The nose closes the propeller end of an oil-filled electric thruster and carries its front bearings and shaft seals. All distances run from the housing's end face, plus toward the propeller.

- Housing: 82 outside, bore 60, with four M4 threads on a 74 circle.
- Motor winding: ends at −10.
- Two ball bearings 15 × 32 × 9, side by side from −7 to +11.
- Two lip seals 17 × 28 × 7 from +19 to +33, replaceable without moving a bearing.
- Propeller hub: 42 across, starts at +36 and turns.
- Shaft load: 350 N either way; this part takes the outward pull.
- The oil stands 0.13 to 0.33 bar above the sea, down to 1500 m. It must not leak, and must reach the inner seal.
- Water flows past to the propeller.
- 120 a year.

Bearings and seals share one axis with the motor, so this is a turned part, in anodised 6061-T6. The 59.94 spigot and the 32.01 bearing seat are cut in one chucking. The bearings slide in from the motor's side to a shoulder at +11; 350 N on that ring is under 3 MPa.

The seals go in from outside, in a 28 bore that is 15 deep. A 3 mm wall behind them stops the inner one, and its 20 mm opening lets oil through. They can therefore be changed with the bearings in place.

A 56 × 2.5 O-ring lies in a groove of 56 root diameter. In the 60 bore that leaves 2 mm, a squeeze of a fifth. The oil balances the sea, so no wall is sized for depth.

The flange is 6 thick, with four M4 clearance holes. Beyond it the body tapers from 64 to 44, close to the hub's 42, and ends at +34, 2 mm short of the hub.

The part in CadQuery (millimetres):

```python
"""Thruster nose. z runs toward the propeller, and the housing's end face lies at z = 136."""

import math
import cadquery as cq

CLEAR = {3: 3.4, 4: 4.5, 5: 5.5, 6: 6.6, 8: 9.0, 12: 13.5}
SHAFT_SEAL = (17, 28)
BODY_D, BODY_LENGTH, BODY_PCD = 82, 136, 74
NOSE_BORE = 60
NOSE_SCREW_ANGLES = (0, 90, 180, 270)
SPIGOT_PLAY = 0.06
SEAT_PLAY = 0.01
BEARINGS = {"6001": (12, 28, 8), "6002": (15, 32, 9), "6203": (17, 40, 12), "608": (8, 22, 7)}  # open: they run in the oil; clearance C3
BEARING_Z, SEAL_Z, NOSE_FLANGE, NOSE_END = 129, 155, 142, 170
SEAL_WALL = (20, SEAL_Z - 3)  # two seals go in from outside against it, back to back. They are fitted under oil, so that no air is shut in between them
BEARINGS_END = BEARING_Z + 2 * BEARINGS["6002"][2]
NOSE = [(32 + SEAT_PLAY, 127, -0.5), (NOSE_BORE - SPIGOT_PLAY, 127, -0.5), (NOSE_BORE - SPIGOT_PLAY, BODY_LENGTH), (BODY_D, BODY_LENGTH, -0.5), (BODY_D, NOSE_FLANGE, -0.5), (64, NOSE_FLANGE), (64, 148, 12), (44, NOSE_END), (SHAFT_SEAL[1], NOSE_END, -0.8), (SHAFT_SEAL[1], SEAL_Z), (SEAL_WALL[0], SEAL_Z), SEAL_WALL, (28, SEAL_WALL[1]), (28, BEARINGS_END, -0.3), (32 + SEAT_PLAY, BEARINGS_END)]
NOSE_GROOVE = (56, 130.5, 3.3)  # root diameter, start, width: O-ring 56 x 2.5


def ring(diameter, angles):
    return [(diameter / 2 * math.cos(math.radians(a)), diameter / 2 * math.sin(math.radians(a))) for a in angles]


def half_section(profile):
    corners = [(c[0] / 2, *c[1:]) for c in profile]
    points = [c[:2] for c in corners]
    sketch = cq.Sketch().polygon(points + points[:1])
    for x, y, size in (c for c in corners if len(c) > 2):
        corner = sketch.reset().vertices(cq.selectors.NearestToPointSelector((x, y, 0)))
        sketch = corner.fillet(size) if size > 0 else corner.chamfer(-size)
    return sketch.reset()


def groove(root, start, width):
    """An O-ring's groove in a spigot."""
    return cq.Workplane("XY", origin=(0, 0, start)).circle(root / 2 + 4).circle(root / 2).extrude(width)


nose = cq.Workplane("XZ").placeSketch(half_section(NOSE)).revolve(360, (0, 0, 0), (0, 1, 0))
nose = nose.cut(groove(*NOSE_GROOVE))

screw_holes = (
    cq.Workplane("XY", origin=(0, 0, NOSE_FLANGE))
    .pushPoints(ring(BODY_PCD, NOSE_SCREW_ANGLES))
    .circle(CLEAR[4] / 2)
    .extrude(BODY_LENGTH - NOSE_FLANGE)
)

result = nose.cut(screw_holes)
```
